A bracket is needed to hang a small gearmotor, with its wheel overhung, beneath a flat deck. Datum: the middle of the bracket's top face, which meets the deck; z up.

- Deck: 3 mm acrylic. Two M3 × 10 screws with 1.2 mm of washers come down through 3.2 mm holes in it, each clamping with 420 N. Their positions are yours to set.
- Gearmotor: an 18.8 mm thick case with a flat side and two through holes, one above the other at z = −3.25 and −20.75. M3 × 30 bolts pass through case and bracket into nuts 4 mm high.
- The wheel puts up to 0.53 N m on the joint with the deck, tilting the bracket across its thickness.
- The wheel must stay square after repeated removal of the screws.
- 40 a year.

Forty small blocks with tapped holes suit aluminium flat bar: sawn to length, the top faced, then drilled and tapped. Metal threads survive repeated removal. They don't keep the wheel square by themselves: with 0.2 mm of play in the deck's holes, 8.4 mm apart, the block can turn 1.4° either way. So at each refit the gearmotor's case is set against a straightedge along the line of travel before the screws are tightened.

The thickness is 5 mm. The two screws together pull with 840 N, and the block can tilt only about its edge, 2.5 mm away, so it holds 2.1 N m against 0.53. The bolts would allow up to 30 − 18.8 − 4 = 7.2 mm.

The deck screws must pass the upper motor bolt, which crosses just below the top. At 8.4 mm pitch, 1.1 mm of metal remains between each thread and the 3.2 mm bolt hole. A width of 15 mm then leaves 1.8 mm outside each thread, and a height of 24 mm leaves 1.65 mm below the lower bolt hole.

The screws enter 5.8 mm. Threads run 8.5 mm deep and the drill 10.5, so no screw bottoms.

The model, in CadQuery:

```python
"""Motor block. Hangs under the deck at z = 0; the gearmotor is bolted to its broad face."""

import math
import cadquery as cq

TYRE_D = 66
AXLE_Z = TYRE_D / 2
MOUNT_PITCH = 17.5
M3 = 3
M3_CLOSE = 3.2
M3_CORE = 2.5
DECK_Z = 45
BLOCK_W, BLOCK_T, BLOCK_H, BLOCK_PITCH = 15, 5, 24, 8.4
BLOCK_THREAD = 8.5
BLOCK_DRILL = 10.5
BLOCK_HOLES = [AXLE_Z - DECK_Z + k * MOUNT_PITCH / 2 for k in (1, -1)]


def tapped_hole(thread, drill):
    """A blind M3 hole down from z = 0: countersunk mouth, thread, tap drill and its point."""
    lead_in, point = 0.2, M3_CORE / 2 / math.tan(math.radians(59))
    return (
        cq.Workplane("XZ")
        .polyline([
            (0, 0),
            (0, -drill - point),
            (M3_CORE / 2, -drill),
            (M3_CORE / 2, -thread),
            (M3 / 2, -thread),
            (M3 / 2, -lead_in),
            (M3 / 2 + lead_in, 0),
        ])
        .close()
        .revolve(360, (0, 0), (0, 1))
    )


hole = tapped_hole(BLOCK_THREAD, BLOCK_DRILL)
block = (
    cq.Workplane("XY", origin=(0, 0, -BLOCK_H))
    .box(BLOCK_W, BLOCK_T, BLOCK_H, centered=(True, True, False))
    .cut(hole.translate((BLOCK_PITCH / 2, 0, 0)))
    .cut(hole.translate((-BLOCK_PITCH / 2, 0, 0)))
    .faces("<Y")
    .workplane(origin=(0, 0, 0))
    .pushPoints([(0, z) for z in BLOCK_HOLES])
    .hole(M3_CLOSE)
)

result = block
```
